A tension spring holds two robot rods on their balls, and at each end a link must spread its 60 N pull to both sides of the rod. The rod's shank is 19.5 mm thick and carries a roller on either side on one common axis: the rollers have 8 mm necks with grooves 2.2 mm wide, centred 16.9 mm from the shank's centre, each with an 11 mm rim on the inner side. From that axis the spring's loop, of 1.6 mm wire, hooks on 25 mm away toward the other rod. The link swings by up to 35° as the robot picks, has to go on and off by hand after a collision, and is needed 960 times a year.

Going on by hand, with no loose parts, suggests a link that is its own clip: one piece of 1.6 mm stainless spring wire, bent from hook to hook.

Each hook wraps 215° round its roller. The mouth is about half a millimetre narrower than the 8 mm neck, so the hook springs open, clicks over and stays on when the spring is slack.

From the hooks the wire runs straight past the shank and then closes to a vee, whose tip centres the spring's loop 25 mm from the axis. All bends of the vee have a 3 mm radius.

The pull tries to draw the hooks together. If they were free, the tip would carry 30 N × 16.9 mm, which is 1,260 MPa in this wire. The rollers' rims hold them apart with about 20 N and relieve the tip, but soft wire would still be a poor choice.

CAD program (CadQuery, mm):

```python
"""Spring bail. Two hooks round the rollers, whose axis is y, and a vee with its tip on +x."""

import math
import cadquery as cq

ROLLER_FROM = 10
ROLLER_L = 8
ROLLER_NECK_D = 8
ROLLER_GROOVE = 2.2
BAIL_WIRE, BAIL_REACH, BAIL_WRAP, BAIL_ANGLE, BAIL_BEND_R = 1.6, 25, 215, 50, 3
BAIL_Y = ROLLER_FROM + ROLLER_L - ROLLER_GROOVE / 2
HOOK_R = (ROLLER_NECK_D + BAIL_WIRE) / 2 + 0.15


def polar(r, angle):
    return r * math.cos(math.radians(angle)), r * math.sin(math.radians(angle))


BAIL_TILT = math.degrees(math.asin(HOOK_R / BAIL_REACH))
BAIL_TIP = math.sqrt(BAIL_REACH ** 2 - HOOK_R ** 2)
BAIL_STRAIGHT = BAIL_TIP - BAIL_BEND_R - (BAIL_Y - BAIL_BEND_R) / math.tan(math.radians(BAIL_ANGLE))

# where the bends start, halve and end, from their centres
mid_x, mid_y = polar(BAIL_BEND_R, 90 - BAIL_ANGLE / 2)
leg_x, leg_y = polar(BAIL_BEND_R, 90 - BAIL_ANGLE)
knee_y = BAIL_Y - BAIL_BEND_R
tip_x = BAIL_TIP - BAIL_BEND_R

path = (
    cq.Workplane("XY", origin=(0, 0, HOOK_R))
    .moveTo(0, BAIL_Y)
    .lineTo(BAIL_STRAIGHT, BAIL_Y)
    .threePointArc((BAIL_STRAIGHT + mid_x, knee_y + mid_y), (BAIL_STRAIGHT + leg_x, knee_y + leg_y))
    .lineTo(tip_x + leg_x, leg_y)
    .threePointArc((BAIL_TIP, 0), (tip_x + leg_x, -leg_y))
    .lineTo(BAIL_STRAIGHT + leg_x, -knee_y - leg_y)
    .threePointArc((BAIL_STRAIGHT + mid_x, -knee_y - mid_y), (BAIL_STRAIGHT, -BAIL_Y))
    .lineTo(0, -BAIL_Y)
    .wire()
)

section = cq.Workplane("YZ", origin=(0, BAIL_Y, HOOK_R))
vee = section.circle(BAIL_WIRE / 2).sweep(path)
hook = (
    cq.Workplane("YZ", origin=(0, BAIL_Y, HOOK_R))
    .circle(BAIL_WIRE / 2)
    .revolve(BAIL_WRAP, (0, -HOOK_R), (-1, -HOOK_R))
)
bail = vee.union(hook).union(hook.mirror("XZ"))

result = bail.rotate((0, 0, 0), (0, 1, 0), BAIL_TILT)
```
